Eight coil springs push a clamp's ring piston back when its air is let out. They need something firm to push against, because the last disc of the clamp is only 0.4 mm thick and has flexing straps between 134 and 142 mm diameter. Design that abutment.

Measure from the last disc's face toward the piston. The piston's rim stands at 8.6 mm and comes up to 7.4 mm when clamped. Its nose, 132 mm across, passes through the middle to press on the disc. The springs are 8 mm across on a 144 mm circle. Each pushes with about 95 N at rest and 118 N when clamped, still to be tested.

Thirteen M5 screws on a 152 mm circle, every 22.5 degrees from 45 to 315, hold the disc stack from this side. Their heads are 5 mm high. The springs stand every 45 degrees from 11.25, on the same zero, so each falls midway between two of the 22.5-degree steps and clear of the heads. The casting's bore is 162 mm. The clamp runs in oil, and we make 600 a year.

The springs cover radii 68 to 76 mm, so without a plate they would press on the last disc's straps. A flat ring under the heads of the stack's own screws takes their force and needs no fixing of its own.

Its bore is 134 mm, which clears the piston's nose by 1 mm all round and still supports the full width of each spring. The outside is 161.5 mm, for a 162 mm bore.

Height is tight. With the piston's rim at 7.4 mm and heads 5 mm high, 2.4 mm is left. A 2 mm plate uses that and keeps 0.4 mm of air. It is five times as thick as the disc, so it stays flat where it reaches inward past the clamped rim.

It is laser-cut from spring steel strip, with thirteen 5.5 mm holes. The strip's hard surface suits the spring ends and screw heads that bear on it.

CAD program (CadQuery, mm):

```python
"""Spring plate."""

from math import cos, radians, sin
import cadquery as cq

CLEAR = {5: 5.5, 6: 6.6, 8: 9, 10: 11}
PISTON_D = 162
DISC_D = 132
PACK_D = PISTON_D - 0.5
RING_T = 2


def polar(r, angle):
    return r * cos(radians(angle)), r * sin(radians(angle))


def circle_of(d, count, start=0):
    return [polar(d / 2, start + 360 * i / count) for i in range(count)]


PACK_SCREWS = circle_of(152, 16)[2:-1]
bore = DISC_D + 2
d = PACK_D
thickness = RING_T
holes = PACK_SCREWS
screw = 5

result = (
    cq.Workplane("XY")
    .circle(d / 2)
    .circle(bore / 2)
    .pushPoints(holes)
    .circle(CLEAR[screw] / 2)
    .extrude(thickness)
)
```
